This panel closes the underside of a combat robot's box and holds its batteries down. With x to the rear and y across from the axle's middle, the opening runs from a deck edge at x -352 to an angle's face at x 98, and between y ±360. M6 threads wait at x -320, -170, -10 and 45 on y ±332; at x -340 on y 0 and ±220; and at x 71 on y ±180 and ±267. A bulkhead's M6 threads are at x -135, y 0 and ±240. Three M8 battery rods pass at x -97, y 0 and ±210, and four M6 rubber mounts at x -318 and -230, y ±97. Upside down, a 9 g landing pulls on the rods with 12.2 kg of batteries, two of them, centred at y ±105. One panel is required.

The pull on the rods decides the thickness. 12.2 kg at 9 g is 1,080 N, and the middle rod, between the two batteries, takes up to about two thirds of it, 720 N. It pulls the floor inward against the bulkhead, whose middle lies 38 mm ahead. If the load spreads over 76 mm of width, 3 mm sheet sees 720 × 38 / (76 × 3² / 6) = 240 MPa, below the 275 MPa yield of 6061-T6. A thicker floor would only add weight.

The panel is a flat laser-cut sheet, 449 × 719 mm, with 0.5 mm of gap to its neighbours all round, so it drops out for repair without forcing. It has 22 holes of 6.6 mm for M6 and three of 9 mm for the rods. Nothing is bent, tapped or countersunk, so a spare can be cut from the same outline.

The part in CadQuery (millimetres):

```python
"""Floor."""

import cadquery as cq

CLEAR = {3: 3.4, 4: 4.5, 5: 5.5, 6: 6.6, 8: 9, 12: 12.5}
GAP = 0.5  # between plates that only lie beside each other
NOSE, TAIL = -505, 101
HALF_W = 360
WALL = 3
FLOOR = 3
DECK_END = -352
CORNER_GAUGE = 30
CORNER_X = (NOSE + CORNER_GAUGE, TAIL - CORNER_GAUGE)
LID_SIDE_Y = 332
LID_END_Y = (-267, -180, 180, 267)
MID_SCREWS_X = (-320, -170)
COVER_BOLTS_X = (-10, 45)
BULKHEAD_X = -135
BULKHEAD_FEET_Y = (-240, 0, 240)
STRAP_GAUGE = 12
STRAP_LID_Y = (-220, 0, 220)
BAR_X = -97
RODS_Y = (-210, 0, 210)
MOUNTS = [(x, y) for x in (-318, -230) for y in (-97, 97)]
SIDES = (-1, 1)

COVER_BOLTS = [(x, s * LID_SIDE_Y) for s in SIDES for x in COVER_BOLTS_X] + [(CORNER_X[1], y) for y in LID_END_Y]
STRAP_LID_SCREWS = [(DECK_END + STRAP_GAUGE, y) for y in STRAP_LID_Y]
MID_SCREWS = [(x, s * LID_SIDE_Y) for s in SIDES for x in MID_SCREWS_X] + STRAP_LID_SCREWS

LID_SPAN = (DECK_END + GAP, TAIL - WALL - GAP)

small = MID_SCREWS + COVER_BOLTS + MOUNTS + [(BULKHEAD_X, y) for y in BULKHEAD_FEET_Y]
start, end = LID_SPAN
floor = (
    cq.Workplane("XY")
    .moveTo((start + end) / 2, 0)
    .rect(end - start, 2 * (HALF_W - GAP))
    .extrude(FLOOR)
    .edges("|Z")
    .fillet(1)
    .faces(">Z")
    .workplane(origin=(0, 0, FLOOR))
    .pushPoints(small)
    .hole(CLEAR[6])
    .pushPoints([(BAR_X, y) for y in RODS_Y])
    .hole(CLEAR[8])
)

result = floor
```
